- Top crosspiece of a drone's camera turret. It hangs from the pan shaft and carries two upright arms that hold the camera ball.
- Datum: the pan axis.
- Above: a shaft flange 36 mm across, with a centring spigot 16 mm in diameter and 2 mm long, and four M3 threads on a 28 mm circle, the first at 45°.
- Below: two nylon arms, each taking two 2.9 mm tapping screws. Screw points are at x ±62, y ±18.
- Power and signal wires come down through the middle of the shaft.
- It turns endlessly above a round opening of 176 mm and should lift out through that width.
- Load: up to 133 N hanging, shared by both arms. The picture suffers if the arms sag unevenly.
- Outdoor air; 30 a year.

Everything this part joins lies on two parallel faces, so a flat plate is enough. I laser-cut it from 3 mm 6061-T6 and anodise it black.

It measures 144 × 56 mm with 8 mm corners. The corners sweep a radius of 75 mm, inside the 88 mm of the opening.

Each arm hangs 66.5 N at x 62, which is 52 mm beyond the shaft's screws. The moment is 3,460 N mm. Beside the centre hole 39.8 mm of width is left, with a modulus of 39.8 × 3² / 6 = 60 mm³, so the stress is 58 MPa, well below yield. Both ends sag alike, so the ball stays level.

A 16.2 mm hole centres the plate on the spigot and passes the wires. Eight holes of 3.4 mm clear the screws: four go up into the shaft and four down into the arms.

CAD program (build123d, mm):

```python
"""Yoke."""

import math
from build123d import *

GLUE = 0.2
PILOT = (16, 2)
SHAFT_CIRCLE = 28
YOKE = (144, 56, 3)
YOKE_SCREWS = (124, 36)
CUT = Mode.SUBTRACT


def both(half):
    return -half, half


def corners(width, length):
    return [(x, y) for y in both(length / 2) for x in both(width / 2)]


def circle(d, count, start=45):
    return [(d / 2 * math.cos(a), d / 2 * math.sin(a)) for a in (math.radians(start + 360 * k / count) for k in range(count))]


with BuildPart() as yoke:
    with BuildSketch():
        RectangleRounded(*YOKE[:2], 8)
        Circle((PILOT[0] + GLUE) / 2, mode=CUT)
        with Locations(corners(*YOKE_SCREWS) + circle(SHAFT_CIRCLE, 4)):
            Circle(1.7, mode=CUT)
    extrude(amount=YOKE[2])

result = yoke.part
```
